- Keeps two folded propeller blades still above a drone's arm while it travels in a van.
- Datum: the axis of the arm's tube, 30 mm across, or 30.4 mm over a marking sleeve.
- The blades lie along the tube, 49.5 mm above its axis, their middles about 20 mm to each side. Where the piece sits they are some 28 mm wide and 3 mm thick, and taper towards their free tips.
- One hand puts it on and takes it off, without tools, before every flight. It must not scratch tube or blades.
- Each blade weighs 39 g, so loads are slight: bumps and vibration.
- -20 to 50 °C, dusty; it gets dropped and trodden on.
- 6,000 a year.

Nothing here needs strength, and everything needs to be soft, so a flat piece of 12 mm foam does the whole job. A steel-rule die cuts outline and openings in one stroke.

The tube sits in a 29 mm hole, 1 mm under its size, so the foam grips by itself. The hole opens downwards through a mouth about 19 mm wide. The foam gives way as it is pushed over the tube, and closes again below it.

Above are two slots, each 28.5 by 12.5 mm, from 42 to 54.5 mm over the tube's axis. The blades' tips slide in from the end. The slots are higher than the blades are thick, because a die cuts foam cleanly only when slots and webs are about as wide as the sheet is thick. The same rule sets the 13 mm web between them.

The outline is 104 mm wide at most, with rounded corners that don't tear.

The part in CadQuery (millimetres):

```python
"""Blade holder. Flat, about the tube's axis: a keyhole that grips the tube, and a slot for each blade."""

import cadquery as cq

HOLDER_T, HOLDER_SLOT = 12, (6.5, 35, 42, 54.5)  # slots and webs as wide as the foam is thick
HOLDER_HALF = [(0, 67), (47, 69), (52, 34), (43, -6), (32, -36), (22, -36), (12, -12), (0, -6)]
HOLDER_GRIP, HOLDER_CORNER, SLOT_CORNER = 29, 4, 2


def mirrored(half):
    """An outline from its half on +x."""
    return [*half, *((-x, y) for x, y in reversed(half) if x)]


x0, x1, z0, z1 = HOLDER_SLOT
grip = cq.Workplane("XY").circle(HOLDER_GRIP / 2).extrude(HOLDER_T)
slots = (
    cq.Workplane("XY")
    .pushPoints([(s * (x0 + x1) / 2, (z0 + z1) / 2) for s in (-1, 1)])
    .rect(x1 - x0, z1 - z0)
    .extrude(HOLDER_T)
    .edges("|Z")
    .fillet(SLOT_CORNER)
)
holder = (
    cq.Workplane("XY")
    .polyline(mirrored(HOLDER_HALF))
    .close()
    .extrude(HOLDER_T)
    .edges("|Z")
    .filter(lambda e: abs(e.Center().x) > 20)
    .fillet(HOLDER_CORNER)
    .cut(grip)
    .cut(slots)
)

result = holder
```
